A robot's elbow is moved by a crank at its shoulder, and this link joins the two. Quantity: 600 a year.

- Two parallel pivots, 1,050 mm apart. Each takes two tapered roller bearings, 50 × 80 × 20 mm, back to back with 14 mm between their cups, and outside them seals of 85 × 8 mm. The cages need 73 mm of clear bore between the cups.
- At the elbow end the link turns in a gap 82 mm wide.
- It pulls or pushes with up to 93 kN at short peaks, and with up to 39 kN lastingly.
- With the crank at its lowest, a fixed barrel of 145 mm radius stands beside the link. The barrel's axis is then 199 mm from the line of the pivots, level with a point 359 mm from the crank's pivot. A 40 mm buffer on a cast boss must fit between barrel and link, and it strikes the link there.
- Grease must reach the bearings from outside.

A straight bar would be lightest, but one 96 mm deep would pass the barrel with only 199 − 48 − 145 = 6 mm to spare. The buffer needs far more, so I bend the link away. At the knee its inner edge stands 69 mm off the pivots' line and its middle 117.

That bend costs strength. 93 kN × 117 mm on a solid section 96 deep and 58 thick, with its corners rounded, gives about 133 MPa, and the direct pull adds 17. Ductile iron yields at 250 MPa or more, and the lasting load brings only some 63 MPa. A sand casting gives the curved shape without waste, parted along the link's middle plane.

The eyes are 110 mm across and 76 wide, which leaves 3 mm of air on each side in the gap. Each is bored from both sides for cup and seal, down to a shoulder of 73 mm that clears the cages. A threaded grease hole enters between the cups.

The model, in build123d:

```python
"""Rear link."""

from collections import namedtuple
from functools import cache
from math import radians, tan
from build123d import *

ARM_LENGTH = 1050
HERE, FLIP, NEAR, FAR = Location(), Rot(180, 0, 0), Rot(90, 0, 0), Rot(-90, 0, 0)  # NEAR turns +z to -y, FAR to +y
ARM_END = Pos(0, 0, ARM_LENGTH)


def up(z):
    return Pos(0, 0, z)


STOCK, DRAFT, LEAD_IN, EDGE = 3, 1.5, 1, 0.5  # machining stock and draft of castings; chamfers of seats and of turned edges
CORD, GROOVE_WIDTH, GROOVE_DEPTH = 3, 4, 2.4  # O-rings and their grooves: squeezed by a fifth
PITCH = {3: 0.5, 4: 0.7, 5: 0.8, 6: 1, 8: 1.25, 10: 1.5, 12: 1.75, 16: 2, 20: 1.5}  # M20 is the fine thread of cable entries
TAP_DRILL = {3: 2.5, 4: 3.3, 5: 4.2, 6: 5, 8: 6.8, 10: 8.5, 12: 10.2, 16: 14, 20: 18.5}
TOOLING = 6.6
Holes = namedtuple("Holes", "at spots d depth kind sink bore", defaults=("drilled", None, 0))  # kind: drilled, reamed, tapped (through), blind (tapped), port (tapped, and drilled as deep as bore); sink: (d, depth)
Seat = namedtuple("Seat", "at d depth cored", defaults=(0,))  # a bore with a lead-in; cored: what is open before it is cut
Facing = namedtuple("Facing", "at outer inner height spigot", defaults=(STOCK, False))  # a ring cut down to "at"; spigot: its inner wall is a pilot
Rim = namedtuple("Rim", "at d size inside", defaults=(LEAD_IN, False))  # a round edge of the face "at", broken; on a cast wall by more than its skin strays
Groove = namedtuple("Groove", "at bore")  # in a face, for an O-ring of that bore
CENTRE = ((0, 0),)


def mouths(*patterns):
    return tuple(Rim(h.at * Pos(*spot), h.sink[0] if h.sink else h.d, EDGE, True) for h in patterns for spot in h.spots)


def exits(*patterns):
    return tuple(Rim(h.at * Pos(*spot, -h.depth) * FLIP, h.d, EDGE, True) for h in patterns for spot in h.spots)


def grease_way(at, length):  # a thread for a nipple or a plug, and its drill's hole running on
    return Holes(at, CENTRE, 6, 10, "port", bore=length)


BEARINGS = {"6004": (20, 42, 12, 70), "6205": (25, 52, 15, 130), "6304": (20, 52, 15, 145), "6304 NR": (20, 52, 15, 150), "6206": (30, 62, 16, 200), "6007": (35, 62, 14, 155), "6208": (40, 80, 18, 370),
            "6011": (55, 90, 18, 385), "6016": (80, 125, 22, 850), "32010": (50, 80, 20, 370), "32013": (65, 100, 23, 630)}  # bore, outside, width, grams
CAGE_ROOM = {"32010": (56, 73), "32013": (72, 90)}  # at a cone's small end its cage stands out between these diameters
SEALS = {30: (47, 7), 35: (62, 7), 40: (62, 8), 55: (72, 8), 70: (85, 8), 80: (100, 10), 100: (120, 12)}  # DIN 3760, by shaft: outside, width
LINK_ROWS = ((0, -34, 46, -29, 29, 12), (50, -2, 86, -29, 29, 12), (170, 33, 127, -29, 29, 12), (310, 65, 163, -29, 29, 12), (400, 69, 165, -29, 29, 12),
             (560, 41, 137, -29, 29, 12), (800, 7, 97, -29, 29, 12), (980, -23, 61, -29, 29, 12), (1050, -34, 46, -29, 29, 12))
LINK_ENDS, LINK_EYE, LINK_HALF, CUP_SEAT = (HERE, ARM_END), 110, 38, 7  # the last two from the link's middle plane
SLEEVE_D = 70


def outline(points):
    """A face in XY through points; a third number rounds that corner."""
    with BuildSketch() as sketch:
        Polygon(*[p[:2] for p in points], align=None)
        for x, y, *radius in points:
            if radius:
                fillet(sketch.vertices().sort_by_distance((x, y, 0))[0], radius[0])
    return sketch.face()


def spin(points, at=HERE, mode=Mode.ADD):
    """Revolves an outline of (radius, z) about the z of at."""
    revolve(at * NEAR * outline(points), Axis.Z.located(at), mode=mode)


def rod(d, z0, z1, at=HERE, mode=Mode.ADD, bore=0):
    spin([(bore / 2, z0), (d / 2, z0), (d / 2, z1), (bore / 2, z1)], at, mode)


def drill_depth(holes):
    return holes.bore or holes.depth + (2 if holes.kind == "reamed" else 3 * PITCH[holes.d])


def cut_outline(f):
    """Half the section of what a facing, a groove, a broken rim, a seat or a hole takes away."""
    if isinstance(f, Facing):
        r, top = f.inner / 2, f.height + 1
        lead = [(r - LEAD_IN, top), (r - LEAD_IN, f.height - STOCK), (r, f.height - STOCK - LEAD_IN)] if f.spigot else [(r, top)]
        return [(r, 0), (f.outer / 2, 0), (f.outer / 2, top), *lead]
    if isinstance(f, Groove):
        inner, outer = ((f.bore + CORD + way * GROOVE_WIDTH) / 2 for way in (-1, 1))
        return [(inner, -GROOVE_DEPTH), (outer, -GROOVE_DEPTH), (outer, 0), (inner, 0)]
    r = f.d / 2
    if isinstance(f, Rim):
        out = -f.size if f.inside else f.size
        return [(r - out, 0), (r + out, -2 * f.size), (r + out, 0)]
    if isinstance(f, Seat):
        return [(0, -f.depth), (r, -f.depth), (r, -LEAD_IN), (r + LEAD_IN, 0), (0, 0)]
    mouth = [(f.sink[0] / 2, 0), (f.sink[0] / 2, -f.sink[1]), (r, -f.sink[1])] if f.sink else [(r, 0)]
    floor = [(0, -f.depth)]
    if f.kind in ("blind", "port", "reamed"):
        core = r - 0.1 if f.kind == "reamed" else TAP_DRILL[f.d] / 2
        floor = [(core, -f.depth), (core, -drill_depth(f)), (0, -drill_depth(f) - core / tan(radians(59)))]
    return [(0, 0), *mouth, (r, -f.depth), *floor]


def machine(*features):
    """Cuts facings, grooves, seats and holes."""
    cuts = []
    for f in features:
        cut = Solid.revolve(NEAR * outline(cut_outline(f)), 360, Axis.Z)
        cuts += [f.at * Pos(*spot) * cut for spot in getattr(f, "spots", [(0, 0)])]
    add(cuts, mode=Mode.SUBTRACT)


def between_rows(rows, z):
    """The row at z, on curves that pass through the given rows and never overshoot them."""
    rates = [[(v - u) / (b[0] - a[0]) for u, v in zip(a, b)] for a, b in zip(rows, rows[1:])]
    slopes = [rates[0], *([2 * p * q / (p + q) if p * q > 0 else 0 for p, q in zip(a, b)] for a, b in zip(rates, rates[1:])), rates[-1]]
    k = max(i for i in range(len(rates)) if i == 0 or rows[i][0] <= z)
    h = rows[k + 1][0] - rows[k][0]
    t = (z - rows[k][0]) / h
    return [(1 + 2 * t) * (1 - t) ** 2 * a + t * (1 - t) ** 2 * h * p + t * t * (3 - 2 * t) * b + t * t * (t - 1) * h * q
            for a, b, p, q in zip(rows[k], rows[k + 1], slopes[k], slopes[k + 1])]


def section(row, parting, wall=0):
    """A rounded box section whose sides lean in from the parting plane, x = 0 or y = 0."""
    x0, x1, y0, y1, r = row[1] + wall, row[2] - wall, row[3] + wall, row[4] - wall, row[5] - wall
    lean = tan(radians(DRAFT))
    if parting == "x":
        return outline([(x0, y0 - x0 * lean, r), (0, y0), (x1, y0 + x1 * lean, r), (x1, y1 - x1 * lean, r), (0, y1), (x0, y1 + x0 * lean, r)])
    return outline([(x0 - y0 * lean, y0, r), (x1 + y0 * lean, y0, r), (x1, 0), (x1 - y1 * lean, y1, r), (x0 + y1 * lean, y1, r), (x0, 0)])


def sculpt(rows, parting, count, wall=0, span=None, mode=Mode.ADD):
    """Lofts a flowing body along z through evenly spaced sections; with wall, the room inside it."""
    z0, z1 = span or (rows[0][0], rows[-1][0])
    heights = [z0 + (z1 - z0) * k / (count - 1) for k in range(count)]
    loft([up(z) * section(between_rows(rows, z), parting, wall) for z in heights], mode=mode)


SIDES = NEAR, FAR * Rot(0, 0, 180)  # both with y upward
PIVOT_BORE, PIVOT_SHOULDER = BEARINGS["32010"][1], CAGE_ROOM["32010"][1]
PIVOT_CORED, SEAL_SEAT = PIVOT_SHOULDER - 4, LINK_HALF - SEALS[SLEEVE_D][1]
LINK_FACES = tuple(tuple(Facing(end * side * up(LINK_HALF), LINK_EYE + 6, 60) for end in LINK_ENDS) for side in SIDES)
LINK_SHOULDERS = tuple(Facing(end * SIDES[1] * up(-CUP_SEAT - 1), PIVOT_SHOULDER, PIVOT_CORED - 2, 2 * CUP_SEAT + 1) for end in LINK_ENDS)
LINK_SEAL_SEATS = tuple(tuple(Seat(end * side * up(LINK_HALF), *SEALS[SLEEVE_D], PIVOT_CORED) for end in LINK_ENDS) for side in SIDES)
LINK_SEATS = tuple(tuple(Seat(end * side * up(SEAL_SEAT), PIVOT_BORE, SEAL_SEAT - CUP_SEAT, PIVOT_CORED) for end in LINK_ENDS) for side in SIDES)
LINK_GREASE = tuple(grease_way(end * Rot(0, turn, 0) * up(LINK_EYE / 2 + 1), (LINK_EYE - PIVOT_CORED) / 2 + 3) for end, turn in zip(LINK_ENDS, (135, 45)))
LINK_TOOLING = Holes(NEAR * up(LINK_ROWS[0][4]), ((56, 90), (113, 310), (117, 400), (25, 950)), TOOLING, 2 * LINK_ROWS[0][4])
LINK_MOUTHS = mouths(LINK_TOOLING) + exits(LINK_TOOLING)


@cache
def link_outside():
    with BuildPart() as part:
        sculpt(LINK_ROWS, "y", 26)
        for end in LINK_ENDS:
            spin([(0, -LINK_HALF - STOCK), (LINK_EYE / 2, -LINK_HALF - STOCK, 6), (LINK_EYE / 2 + 1, 0), (LINK_EYE / 2, LINK_HALF + STOCK, 6), (0, LINK_HALF + STOCK)], end * NEAR * Rot(0, 0, 180))
    return part.part


@cache
def link_room():
    with BuildPart() as part:
        for end in LINK_ENDS:
            rod(PIVOT_CORED, -2 * LINK_HALF, 2 * LINK_HALF, end * NEAR)
    return part.part


@cache
def make_rear_link():
    with BuildPart() as part:
        add(link_outside())
        add(link_room(), mode=Mode.SUBTRACT)
        machine(*LINK_FACES[0], *LINK_FACES[1], *LINK_SEAL_SEATS[0], *LINK_SEAL_SEATS[1], *LINK_SEATS[0], *LINK_SEATS[1], *LINK_SHOULDERS, *LINK_GREASE, LINK_TOOLING)
        machine(*LINK_MOUTHS)
    return part.part


result = make_rear_link()
```
